We need the carrier for a guide roller under a camera carriage. With it, the fitter moves the roller toward or away from the rail, at least 0.4 mm each way, and then clamps it.

Take the carriage plate's underside as datum. The roller's mid-height lies 11 mm below it. The roller is 20 across and 9 high, and turns on two bearings, 7 x 11 x 3, with a 1 mm spacer between them. Its faces stand 1 mm beyond the bearings. The inner rings are 8.3 across.

An M4 screw comes up from below into the plate. A washer under its head presses on the lower inner ring, so that screw, rings and carrier clamp together. The fitter reaches in from the side with a flat spanner.

A carriage lock can push the roller sideways with 190 N. There are two such carriers in each slider, 3,000 a year.

The hole for the screw is 0.5 off the journal's centre, so turning the bush shifts the roller by up to 0.5 each way. The journal is turned from 6061 bar; the hexagon and the offset hole are then milled.

The collar is a hexagon, 10 across flats and 6 high, for a common spanner. Below it a round shoulder, 8.2 across and 1.5 long, enters the roller's end and presses only on the inner ring. It also keeps the hexagon 0.5 above the turning roller.

The journal is 6.98 for the 7 mm bearings. It is 6.4 long against a bearing stack of 7, so the washer clamps the rings before it can touch the bush. At its thin side the wall beside the 4.1 hole is 0.94.

The side load tips the bush with 190 x 11 = 2,090 N mm. With at least 4.5 from screw to collar edge, 464 N of clamping stops the tipping. Slipping asks for more: at a friction of 0.15 between collar and plate, 190 / 0.15 = 1,270 N of clamping keeps the bush where the fitter set it. An M4 screw gives that too, but it must be tightened firmly.

The part in CadQuery (millimetres):

```python
"""Eccentric bush."""

import math

import cadquery as cq

LEAD_IN = 0.3
RAIL_Z = 48.5
CARRIAGE_Z = 59.5  # underside of the plate
BEARING_WIDTH = 3
JOURNAL_D, SHOULDER_D, BUSH_BORE = 6.98, 8.2, 4.1
BEARING_RIB = 1
BEARING_STACK = 2 * BEARING_WIDTH + BEARING_RIB
COLLAR_FLATS = 10
SHOULDER_LENGTH = 1.5
ECCENTRICITY = 0.5
JOURNAL_SHORT = 0.6
COLLAR_LENGTH = CARRIAGE_Z - RAIL_Z - BEARING_STACK / 2
JOURNAL_LENGTH = BEARING_STACK - JOURNAL_SHORT


def roller_journal(collar):
    """The bearings' journal and shoulder, under a collar whose top is z = 0."""
    return (
        collar.faces("<Z").workplane()
        .circle(SHOULDER_D / 2).extrude(SHOULDER_LENGTH)
        .faces("<Z").workplane()
        .circle(JOURNAL_D / 2).extrude(JOURNAL_LENGTH)
        .faces("<Z").edges().chamfer(LEAD_IN)
    )


collar = (
    cq.Workplane("XY")
    .polygon(6, COLLAR_FLATS / math.cos(math.pi / 6))
    .extrude(SHOULDER_LENGTH - COLLAR_LENGTH)
)

bush = (
    roller_journal(collar)
    .faces(">Z").workplane(origin=(ECCENTRICITY, 0, 0))
    .cskHole(BUSH_BORE, BUSH_BORE + 2 * LEAD_IN, 90)
)

result = bush
```
